- Holds the flat window of an underwater lamp against its seal, and can be undone to change the window.
- Datum: the window's outer face, with depths measured back into the lamp.
- Window: clear acrylic, 30 mm across and 4 thick. The light leaves through the middle 21 mm.
- Lamp body: anodised aluminium. Its nose supports the window at depth 4. An O-ring round the nose is squeezed between the window's back and a step at depth 5.5.
- The body's outside has an M33 × 1 thread from depth 5.5 to 12.5, then a groove, then a 37 mm shoulder at depth 14.5.
- Water pressure, 1.0 MPa at 100 m, presses the window onto the body. This part carries the seal's squeeze and knocks from ahead.
- Salt water.
- 120 a year.

Since the sea presses the window home, the ring only has to squeeze the seal and take knocks. It is turned from 6061, the same metal as the body, so the thread makes no galvanic pair in salt water.

A 2 mm lip with a 24 mm opening overlaps the window by 3 mm all round and stays clear of the 21 mm beam. Behind it, a 30.4 mm recess centres the window over 3 of its 4 mm. A relief of 33.2 mm then gives the threading tool its run-out, and M33 × 1 follows to the back. All 7 mm of the body's thread are engaged.

The ring ends 0.5 mm short of the body's shoulder. It therefore always tightens on the window, never on the shoulder, and the window's seat on the nose sets the seal's squeeze. The outside is 37 mm, flush with the body, which leaves 2 mm of wall over the thread. The front edge is bevelled by 1 mm.

The model, in FreeCAD:

```python
"""Lamp bezel.

z = 0 is the ring's front face, 2 mm ahead of the window's outer face; depths into the lamp run toward -z.
"""

import FreeCAD as App
import Part
from FreeCAD import Vector

LAMP_D = 37
BEZEL_L, BEZEL_LIP, BEZEL_BORE, BEZEL_THREAD, BEZEL_RELIEF = 16, 2, 24, 33, (5, 7.5)  # M33 x 1
WINDOW_D = 30


def section(points):
    """The half section of a round piece, from (diameter, z), ready to revolve about z."""
    corners = [Vector(d / 2, 0, z) for d, z in points]
    return Part.Face(Part.makePolygon(corners + corners[:1]))


seat, relief = WINDOW_D + 0.4, BEZEL_THREAD + 0.2
bezel = section([
    (BEZEL_BORE, 0), (LAMP_D - 2, 0), (LAMP_D, -1), (LAMP_D, -BEZEL_L),
    (BEZEL_THREAD, -BEZEL_L), (BEZEL_THREAD, -BEZEL_RELIEF[1]), (relief, -BEZEL_RELIEF[1]),
    (relief, -BEZEL_RELIEF[0]), (seat, -BEZEL_RELIEF[0]), (seat, -BEZEL_LIP), (BEZEL_BORE, -BEZEL_LIP),
]).revolve(Vector(0, 0, 0), Vector(0, 0, 1), 360)

result = bezel
Part.show(result)
```
